Four of these hold the front head of an electric cylinder to its barrel, and their outer ends are also the points where the customer bolts the cylinder down. The datum is the head's front face. Behind it each hole is 10.1 mm wide for 11.3 mm and then 6.4 mm; the barrel's M6 thread runs from 14 to 32 mm behind. The customer's mounting plane is 10 mm in front, and his M6 screws may reach 16 mm in from there. A round boss beside each screw leaves 6.7 mm from the screw's centre. Each screw carries 800 N in tension and is tightened from the front with a 6 mm hexagon key. With four in a cylinder, 1,600 are needed a year, for indoor use.

The screw needs a male M6 at one end and a female M6 at the other. A female thread 16 mm deep cannot lie inside a male M6, so a 9.8 mm neck carries it and runs 11.3 mm down the wide hole to bear on its floor. The drilled hole ends 0.8 mm short of the neck's end. The hexagon starts 0.2 mm above the head, so only the neck seats.

The screw reaches 29 mm behind the datum, which gives 15 mm of thread in the barrel. On the M6 section of 20 mm², 800 N is 40 MPa. I turn it from 10 mm hexagon bar in free-cutting steel, with the corners turned down to 10.8 mm, and zinc plate it.

The key socket is broached 6.05 mm across flats and 3.5 mm deep, into a 6.2 mm pilot hole. The pilot removes the first 4 mm of female thread, so about 11.5 mm remain for the customer's screw.

The model, in build123d:

```python
"""Head screw. Holds the front head; the female thread behind its key socket takes the ISO 15552 mountings."""

import math
from build123d import *

LEAD_IN = 0.5
PITCH = {2: 0.4, 2.5: 0.45, 3: 0.5, 4: 0.7, 5: 0.8, 6: 1}
TIE_D = 6
MOUNT_DEPTH = 16
TAP_LEAD = 1.5  # pitches
MOUNT_TAP = MOUNT_DEPTH + TAP_LEAD * PITCH[TIE_D]
NECK_SINK = 11.3
HEAD_AF, HEAD_CORNER_D, HEAD_HEX_L, HEAD_TIP_D, HEAD_L, HEAD_ROUND = 10, 10.8, 7.5, 9.8, 10, 0.4
KEY_AF = 6.05  # for an ISO 2936 key of 6
KEY_DEPTH, KEY_PILOT_D, KEY_PILOT_L = 3.5, 6.2, 4
NECK_D = 9.8
NECK_OUT = 0.2
HEAD_SCREW_L = 29
DOWN = (Align.CENTER, Align.CENTER, Align.MAX)


def boss(d, z0, z1, mode=Mode.ADD):
    with Locations((0, 0, (z0 + z1) / 2)):
        Cylinder(d / 2, abs(z1 - z0), mode=mode)


def bore(d, z0, z1):
    boss(d, z0, z1, Mode.SUBTRACT)


def drilled(d, depth):
    """A blind hole down from each active place, with the drill's point."""
    bore(d, 0, -depth)
    with Locations((0, 0, -depth)):
        Cone(0, d / 2, d / 2 / math.tan(math.radians(59)), align=DOWN, mode=Mode.SUBTRACT)


def tapped(d, depth, spare=2):
    """A blind coarse thread, drilled spare pitches deeper."""
    bore(d, 0, -depth)
    drilled(d - PITCH[d], depth + spare * PITCH[d])


def rims(part, *circles):
    """The round edges about the axis, each given as (diameter, z)."""
    return [e for e in part.edges().filter_by(GeomType.CIRCLE) for d, z in circles
            if abs(e.radius - d / 2) < 1e-4 and (e.arc_center - Vector(0, 0, z)).length < 1e-4]


def half_section(*corners):
    """A sketch to revolve about Z, from (diameter, z) corners."""
    with BuildSketch(Plane.XZ) as section:
        Polygon(*[(d / 2, z) for d, z in corners], align=None)
    return section.sketch


def hexagon(across_flats, z=0):
    with BuildSketch(Plane.XY.offset(z)) as section:
        RegularPolygon(across_flats / 2, 6, major_radius=False)
    return section.sketch


with BuildPart() as screw:
    extrude(hexagon(HEAD_AF, NECK_OUT), HEAD_L - NECK_OUT)
    revolve(half_section((0, 0), (HEAD_CORNER_D, 0), (HEAD_CORNER_D, HEAD_HEX_L - LEAD_IN), (HEAD_TIP_D, HEAD_HEX_L),
                         (HEAD_TIP_D, HEAD_L), (0, HEAD_L)), Axis.Z, mode=Mode.INTERSECT)
    fillet(rims(screw, (HEAD_TIP_D, HEAD_L)), HEAD_ROUND)
    boss(NECK_D, NECK_OUT, -NECK_SINK)
    boss(TIE_D, -NECK_SINK, -HEAD_SCREW_L)
    chamfer(rims(screw, (TIE_D, -HEAD_SCREW_L)), LEAD_IN)
    with Locations((0, 0, HEAD_L)):
        tapped(TIE_D, MOUNT_TAP, TAP_LEAD)
        drilled(KEY_PILOT_D, KEY_PILOT_L)
    extrude(hexagon(KEY_AF, HEAD_L), -KEY_DEPTH, mode=Mode.SUBTRACT)

result = screw.part
```
